The front of a roller conveyor needs a closing plate that also carries a stop button and a reset button for standard 22 mm panel holes, 200 a year, in a hall where it is wiped with alcohol. It fixes to a rail 584 mm long: from the rail's middle, top and roller-side face, there are M5 nuts at ±100 and ±265 mm, 20 mm ahead, the edge of a lower flange is 39 ahead and 68 down, and leads come up at ±140, 20 ahead, in 10 mm grommets. Two sensor brackets stand on top at ±187, each with two M3 screws 16 mm apart, 30 ahead, over notches in the rail for their tips; leads behind hang 192 mm below the rail's top, and a hand may strike the stop button with 100 N.

One bend is enough: a 42 mm flange lies on the rail and takes its four screws from above, and the face hangs down in front. Stainless of 3 mm needs no paint that alcohol could attack.

The face is 196 mm high and ends 193 mm below the rail's top, which just covers the hanging leads. It rests against the edge of the rail's lower flange, so a blow on the stop button does not bend it from the top. The buttons are 45 mm below that edge, and 100 N × 45 mm over some 90 mm of width gives about 32 N/mm². I set them 406 mm apart, so that a hand in a hurry does not take the wrong one.

The sensor brackets' M3 threads are cut straight into the flange, six turns in 3 mm. The cut edges are brushed, since people touch them.

CAD program (build123d, mm):

```python
"""Front plate. x starts at the rail's middle, y at the plate's face and z at the floor: the rail's roller-side face is at y = 42, its top at z = 512.96."""

from build123d import *

FRAME_T = 3.04
CLEAR = {3: 3.4, 4: 4.5, 5: 5.5, 6: 6.6, 8: 9}  # ISO 273 clearance holes
EDGE_BREAK = 0.3  # brushed onto the cut edges of the large sheet pieces
SIDES = (-1, 1)
X, Y, Z = Vector(1, 0, 0), Vector(0, 1, 0), Vector(0, 0, 1)
PANEL_HOLE = 22.3  # IEC 60947-5-1 panel cut-out
PLATE_X, PLATE_Y, PLATE_Z = 292, (-232, 416), (320, 516)
RAIL_W = 42
PLATE_SCREW_X, FLANGE_LINE, PLATE_CORNER = (-265, -100, 100, 265), 22, 4
BUTTON_X, BUTTON_Z = 203, 400
EYE_X = 187
EYE_FOOT = 24
EYE_SCREWS = 16
EYE_LEAD_X = 140
EYE_LEAD_HOLE = 10
EYE_Y = PLATE_Y[0] + 3 + EYE_FOOT


def on(at, along=Z, across=None):
    """A place whose z points along."""
    along = Vector(along)
    return Location(Plane(at, x_dir=across or (Y if abs(along.X) > 0.9 else X), z_dir=along))


def strip(points, t):
    """Section of folded sheet: the points follow one face, the metal lies to their left, and each bend has an inner radius of t."""
    points = [Vector(*p) for p in points]
    normals = [Z.cross(b - a).normalized() for a, b in zip(points, points[1:])]
    pairs = list(zip([normals[0], *normals], [*normals, normals[-1]]))
    far = [p + (m + n) * (t / (1 + m.dot(n))) for p, (m, n) in zip(points, pairs)]
    with BuildSketch() as section:
        Polygon(*points, *far[::-1], align=None)
        for p, q, (m, n) in list(zip(points, far, pairs))[1:-1]:
            outer, inner = (p, q) if m.cross(n).Z > 0 else (q, p)
            fillet(section.vertices().sort_by_distance(inner)[0], t)
            fillet(section.vertices().sort_by_distance(outer)[0], 2 * t)
    return section.sketch


def holes(d, depth, points, along=Z):
    """Holes of that depth, entering the faces at the points."""
    with Locations(*[on(p, along) for p in points]):
        Hole(d / 2, depth)


def break_edges(builder, t, size):
    """Breaks the square edges round the outline of a sheet of thickness t, on both faces; size 0 leaves them as cut."""
    normals = {}
    for face in builder.faces():
        for edge in face.outer_wire().edges():
            normals.setdefault(edge, []).append(face.normal_at(edge @ 0.5))
    square = [edge for edge, pair in normals.items() if len(pair) == 2 and abs(pair[0].dot(pair[1])) < 0.01]
    if size:
        chamfer([edge for edge in square if abs(edge.length - t) > 0.001], size)


EYE_SCREW_X = [s * EYE_X + k * EYE_SCREWS / 2 for s in SIDES for k in SIDES]
EYE_FOOT_Y = EYE_Y - EYE_FOOT + 9


def conveyor_plate():
    """Its face is on y = 0 and looks toward -y; the top is folded over the rail."""
    section = strip([(RAIL_W, PLATE_Z[1]), (0, PLATE_Z[1]), (0, PLATE_Z[0])], FRAME_T)
    with BuildPart() as plate:
        extrude(Plane.YZ * section, PLATE_X, both=True)
        fillet(plate.edges().filter_by(Axis.Y).group_by(Axis.Z)[0], PLATE_CORNER)
        holes(CLEAR[5], FRAME_T, [(x, FLANGE_LINE, PLATE_Z[1]) for x in PLATE_SCREW_X])
    return plate.part


edge_break = EDGE_BREAK

blank = conveyor_plate()
with BuildPart() as plate:
    add(blank)
    holes(PANEL_HOLE, FRAME_T, [(s * BUTTON_X, 0, BUTTON_Z) for s in SIDES], Y)
    holes(3, FRAME_T, [(x, EYE_FOOT_Y - PLATE_Y[0], PLATE_Z[1]) for x in EYE_SCREW_X])
    holes(EYE_LEAD_HOLE, FRAME_T, [(s * EYE_LEAD_X, FLANGE_LINE, PLATE_Z[1]) for s in SIDES])
    break_edges(plate, FRAME_T, edge_break)

result = plate.part
```
